- Job: closes one side of a truck's drive bay behind a window in the outer hood, and lets cooling air through.
- Datum: front face of the bay's front wall, floor.
- Front wall's flange: M5 threads at x 30, heights 270, 500 and 730 mm. It leans in 1 degree; at height 380 its outer face is 465.5 mm from the truck's centreline.
- Rear skirt: side 464 mm from the truck's centreline, outer corner radius 156 mm, rear face at x 734. One M5 thread there, 288 mm from the truck's centreline, height 387.
- Hood window: top edge at 1,078 mm; rear edge from x 436 at the top to x 476 at height 530, then sweeping back through x 608 at height 421 to x 727 at height 380. The hood lies 0.5 mm outside this part.
- Body plate below: top edge at 220 mm.
- Fan inside: 120 mm square, fixings 105 mm apart, centre at x 338, height 983; rated at 135 m³/h in free air, 45 through the vent.
- No finger may reach the blades.
- Knocks from pallets. 150 a year.

Low on a truck's flank this gets hit, so it is steel: 2 mm DC01 sheet, which dents where plastic would crack. One laser cut makes outline, holes and vent, and the tail is then rolled.

The tail is curved to 154 mm inside radius and follows the skirt's corner to its rear face. One screw holds it there and three hold the front edge. Only a band between heights 302 and 460 mm goes round the corner.

The sheet runs 18 mm above the window's top edge and about 40 mm behind its rear edge, and still about 12 mm where that edge sweeps back, so no gap shows. It starts at 222 mm, 2 mm over the body plate.

The vent is five rings of arc-shaped slots, all 4 mm wide, at radii of 24 to 56 mm, 8 mm apart. Each ring has four slots with 8 mm between their ends. They open about 43 cm², so 45 m³/h passes at 2.9 m/s. The centre stays closed, as the fan's hub, 42 mm across, lies right behind it and would let no air through. Four holes take pressed-in M4 studs for the fan.

The slots are this narrow to keep fingers off the blades, which turn 2 mm behind the sheet's outer face. For slots up to 4 mm wide, ISO 13857 asks for just those 2 mm. The tapered tip of a 12 mm test finger would enter a 9 mm slot, for which it asks for 80 mm.

The model, in CadQuery:

```python
"""Far hood side. Its inner face lies on y = 0; its tail is rolled round the skirt's corner.

x = 862 is the front face of the bay's front wall, and z = 0 lies 380 above the floor. The part is drawn upright;
once it leans in 1 degree, the tail's hole comes down from height 390 to 387.
"""

import math
import cadquery as cq

SKIRT_X = 1596
SKIRT_R = 156
WALL_X = 862
HOOD_Y = 472
HOOD_LOW = 380
HOOD_TOP = 1255
HOOD_T = 4
PANEL_T, PANEL_GAP, PANEL_END = 2, 0.5, 270  # grey hood sides
PANEL_Y = HOOD_Y - HOOD_T - PANEL_GAP - PANEL_T  # their inner face at the hood's lower edge
PANEL_CORNER, PANEL_CORNER_R = (1338, 1096), 50
PANEL_EDGE = [(WALL_X, 222), (1372, 222), (1372, 302), (1620, 302), (1620, 460), (1432, 460), (1432, 500), (1372, 590), PANEL_CORNER, (WALL_X, 1096)]
PANEL_SCREW_X, PANEL_SCREW_Z, PANEL_TAIL_SCREW = 892, (270, 500, 730), (288, 390)
VENT, VENT_RADII, VENT_SLOT, VENT_BRIDGE = (1200, 983), (24, 32, 40, 48, 56), 4, 8  # slots over 4 wide would let fingers reach the blades; the bridges part their ends
FAN_STUD = 105
CLEAR = {3: 3.4, 4: 4.5, 5: 5.5, 6: 6.6, 8: 9, 10: 11, 12: 13.5, 16: 17.5, 20: 22}


def polar(radius, angle, along=0):
    """The point at radius and angle (radians), shifted along the tangent."""
    return (
        radius * math.cos(angle) - along * math.sin(angle),
        radius * math.sin(angle) + along * math.cos(angle),
    )


def arc_slot(wp, radius, start, end):
    """Adds a round-ended slot along an arc about the workplane's origin."""
    half, middle = VENT_SLOT / 2, (start + end) / 2
    return (
        wp.moveTo(*polar(radius + half, start))
        .threePointArc(polar(radius + half, middle), polar(radius + half, end))
        .threePointArc(polar(radius, end, half), polar(radius - half, end))
        .threePointArc(polar(radius - half, middle), polar(radius - half, start))
        .threePointArc(polar(radius, start, -half), polar(radius + half, start))
        .close()
    )


end, r = PANEL_END - PANEL_Y, SKIRT_R - PANEL_T
side = (
    cq.Workplane("XY")
    .moveTo(WALL_X, 0)
    .lineTo(SKIRT_X - r, 0)
    .tangentArcPoint((SKIRT_X, -r), relative=False)
    .lineTo(SKIRT_X, end)
    .lineTo(SKIRT_X + PANEL_T, end)
    .lineTo(SKIRT_X + PANEL_T, -r)
    .tangentArcPoint((SKIRT_X - r, PANEL_T), relative=False)
    .lineTo(WALL_X, PANEL_T)
    .close()
    .extrude(HOOD_TOP, both=True)
)

outline = (
    cq.Workplane("XZ")
    .polyline([(x, z - HOOD_LOW) for x, z in PANEL_EDGE])
    .close()
    .extrude(HOOD_Y, both=True)
    .edges("|Y")
    .edges(cq.selectors.NearestToPointSelector((PANEL_CORNER[0], 0, PANEL_CORNER[1] - HOOD_LOW)))
    .fillet(PANEL_CORNER_R)
)
side = side.intersect(outline)

vent = cq.Workplane("XZ", origin=(VENT[0], 0, VENT[1] - HOOD_LOW))
for radius in VENT_RADII:
    half_gap = (VENT_BRIDGE + VENT_SLOT) / 2 / radius  # the slots' round ends reach past their arcs
    for k in range(4):
        vent = arc_slot(vent, radius, k * math.pi / 2 + half_gap, (k + 1) * math.pi / 2 - half_gap)
side = side.cut(vent.extrude(-PANEL_T))

studs = (
    cq.Workplane("XZ", origin=(VENT[0], 0, VENT[1] - HOOD_LOW))
    .rarray(FAN_STUD, FAN_STUD, 2, 2)
    .circle(4 / 2)
    .extrude(-PANEL_T)
)
screws = (
    cq.Workplane("XZ")
    .pushPoints([(PANEL_SCREW_X, z - HOOD_LOW) for z in PANEL_SCREW_Z])
    .circle(CLEAR[5] / 2)
    .extrude(-PANEL_T)
)
tail_screw = (
    cq.Workplane("YZ", origin=(SKIRT_X + PANEL_T, PANEL_TAIL_SCREW[0] - PANEL_Y, PANEL_TAIL_SCREW[1] - HOOD_LOW))
    .circle(CLEAR[5] / 2)
    .extrude(-PANEL_T)
)

result = side.cut(studs).cut(screws).cut(tail_screw)
```
